A leg of our motion platform rocks a few degrees on a foot hinge. One journal of that hinge is part of the pin; please design the other, which is put on last.

Measure from the side face of the fixed steel tongue. The tongue has a 22 mm bore, chamfered to 23 mm at the face. The pin's shank, 21.97 mm across, stands 7.5 mm out of it and has an M14 thread in its end. A lined bush of 28 mm bore surrounds your piece from 0.1 to 15.1 mm. An M14 x 30 bolt, class 10.9 with a 21 mm hexagon head, is tightened to 200 N m from outside and must clamp your piece hard against the tongue.

A sideways push on the platform puts 12.3 kN on the journal, across its axis. The hinge runs dry, near a wet-cleaned floor. 300 a year.

Clamping decides the material. 200 N m on an M14 bolt gives about 85 kN, and only a ring from 23 to 27.4 mm bears on the tongue: 85,000/172 = 490 MPa. Mild steel would yield, so the cap is turned from toughened 42CrMo4. It is blackened. For the journal that is not enough: blackening without oil does not keep rust off, and in a dry hinge near a wet floor a rusty journal would wear through the bush's lining. So the journal has 0.025 mm of hard chrome instead: after blackening it is ground to 27.91 mm, plated with the cap's end faces and bore masked, and ground back to 27.96 mm. The model below shows this finished size, chrome included. The pin's own journal runs in the same damp, so its designer is asked for the same 0.025 mm of chrome, finished to 27.96 mm.

The journal is 27.96 mm across, 0.04 under the bush, and 16 mm long, so it covers the whole bush and keeps the bolt's head 0.9 mm clear of it. A 22 mm seat, 8 mm deep, centres the cap on the shank. The shank ends 0.5 mm short of the seat's floor, so the clamping force goes into the tongue and not into the shank's end. The other 8 mm are a solid floor with a 15 mm hole for the bolt. Seat and hole are turned in one chucking, and the journal is ground, both before and after plating, on a mandrel that fits the seat, so they run true.

The model, in CadQuery:

```python
"""Pin cap."""

import cadquery as cq

PLAY = 0.04  # comes off a shaft that runs or slips in its bore
CLEAR = {3: 3.4, 4: 4.5, 5: 5.5, 6: 6.6, 8: 9, 10: 11, 12: 14, 14: 15}
JOURNAL_D = 28
JOURNAL_L = 16
FOOT_EYE_D = 22
PIN_CAP_BORE_L = 8
PIN_BOLT = 14

edge = 0.3  # lead-in chamfers

piece = (
    cq.Workplane("XY")
    .circle((JOURNAL_D - PLAY) / 2)  # finished size, over 0.025 of hard chrome on the journal
    .extrude(JOURNAL_L)
    .faces("<Z")
    .workplane()
    .cboreHole(CLEAR[PIN_BOLT], FOOT_EYE_D, PIN_CAP_BORE_L)
)

# every standing corner; the inside corner at the bottom of the bore stays sharp
result = (
    piece.edges("%CIRCLE")
    .filter(lambda e: not (abs(e.Center().z - PIN_CAP_BORE_L) < 0.01 and abs(e.radius() - FOOT_EYE_D / 2) < 0.01))
    .chamfer(edge)
)
```
